- Job: the sliding plate of a patient hoist's spring unit. A pulley below pushes it up; two springs above push it down.
- Datum: plate centre.
- Guide rods: upright, 20 in diameter, 80 either side. Each has a flanged ball bush: body 32 × 34 long, flange 54 × 8 on the underside, four M5 on a 43 circle.
- Spring seats: 54 in diameter, round the bushes, on top.
- Load cell: M10 stud, 16 long, from below at the centre.
- Rope: 5 mm, passing upright 47 in front of and behind the centre.
- Column walls: 118 either side, beyond the rods.
- Load: 2.65 kN up; when a patient falls, up to 8 kN, met from above by the springs (1 kN each) and by buffers 31 either side.
- Stroke 50, at every step. 60 a year.

The rope leaves 44.5 mm each way from the centre, so the plate is 80 mm wide and clears it by 4.5 mm. Its length of 228 mm covers the bush flanges and stays 4 mm from the column walls.

It is 20 mm 6061-T6, cut by laser and then bored on the mill, since the two 32 mm seats must be parallel or the bushes bind. The thickness also takes the whole 16 mm stud in the central M10 thread.

The worst section is at the centre, 70 mm wide beside that thread. In a fall, 1 kN at 80 mm and 3 kN at 31 mm make about 173 N m, or 37 MPa. Aluminium also keeps the mass that moves at each step low. Eight M5 threads hold the bush flanges.

The model, in build123d:

```python
"""Pulley plate, drawn upside down: the origin is the middle of its top, and the bushes go in from its underside, at z = 20."""

import math
from build123d import *

SIDES = (1, -1)
LEAD_IN = 0.5  # chamfer on bores and shaft ends
UNDER = 0.02  # the bushes' seats are drawn this much over 32, within H7
SHEET = 2  # steel covers
BEAM = (60, 140, 4, 8)
COLUMN_HALF = 180
UPRIGHT_Y = COLUMN_HALF - SHEET - BEAM[0] / 2
UPRIGHT_IN = UPRIGHT_Y - BEAM[0] / 2
ROD_Y = 80
BLOCK_T = 20
BLOCK_HALF = 40
BUSH = (32, 42)
BUSH_CIRCLE = 43
CUT = Mode.SUBTRACT
X, Y, Z = Vector(1, 0, 0), Vector(0, 1, 0), Vector(0, 0, 1)


def plane(axis, at):
    """The plane across an axis. Its points are (y, z) across X, (x, z) across Y and (x, y) across Z."""
    return {"X": Plane.YZ.offset(at), "Y": Plane.XZ.offset(-at), "Z": Plane.XY.offset(at)}[axis]


def about(half, middle=0):
    return middle - half, middle + half


def polar(r, degrees, middle=(0, 0)):
    return middle[0] + r * math.cos(math.radians(degrees)), middle[1] + r * math.sin(math.radians(degrees))


def oblong(u, v, r=0):
    """A rectangle over the spans u and v."""
    with BuildSketch() as sketch:
        with Locations((sum(u) / 2, sum(v) / 2)):
            size = abs(u[1] - u[0]), abs(v[1] - v[0])
            RectangleRounded(*size, r) if r else Rectangle(*size)
    return sketch.face()


def slab(face, axis, span, mode=Mode.ADD):
    """Extrudes a face along an axis over a span."""
    low, high = sorted(span)
    extrude(plane(axis, low) * face, amount=high - low, dir={"X": X, "Y": Y, "Z": Z}[axis], mode=mode)


def block(x, y, z, mode=Mode.ADD, r=0):
    slab(oblong(x, y, r), "Z", z, mode)


def rounds(axis, points, d, span, mode=Mode.ADD):
    """Cylinders along an axis."""
    with Locations(plane(axis, sum(span) / 2)), Locations(*points):
        Cylinder(d / 2, abs(span[1] - span[0]), mode=mode)


def holes(axis, points, d, span):
    rounds(axis, points, d, span, CUT)


def seat(axis, point, d, span):
    """A bore with a lead-in at the mouth, the first of span."""
    way = math.copysign(1, span[1] - span[0]) * (-1 if axis == "Y" else 1)
    holes(axis, [point], d, span)
    with Locations(plane(axis, span[0]).offset(way * LEAD_IN / 2)), Locations(point):
        Cone(*(d / 2 + LEAD_IN, d / 2)[:: int(way)], LEAD_IN, mode=CUT)


RODS = [(0, s * ROD_Y) for s in SIDES]


def nut_screws(circle, middle=(0, 0)):
    return [polar(circle / 2, a, middle) for a in (45, 135, 225, 315)]


BUSH_SCREWS = [p for rod in RODS for p in nut_screws(BUSH_CIRCLE, rod)]


def spring_plate():
    """The bushes slide into their H7 seats, and are screwed on by their flanges."""
    with BuildPart() as part:
        block(about(BLOCK_HALF), about(UPRIGHT_IN - 4), (0, BLOCK_T), r=10)
        for rod in RODS:
            seat("Z", rod, BUSH[0] + UNDER, (BLOCK_T, 0))
        holes("Z", BUSH_SCREWS, 5, (0, BLOCK_T))
    return part.part


with BuildPart() as part:
    add(spring_plate())
    holes("Z", [(0, 0)], 10, (0, BLOCK_T))

result = part.part
```
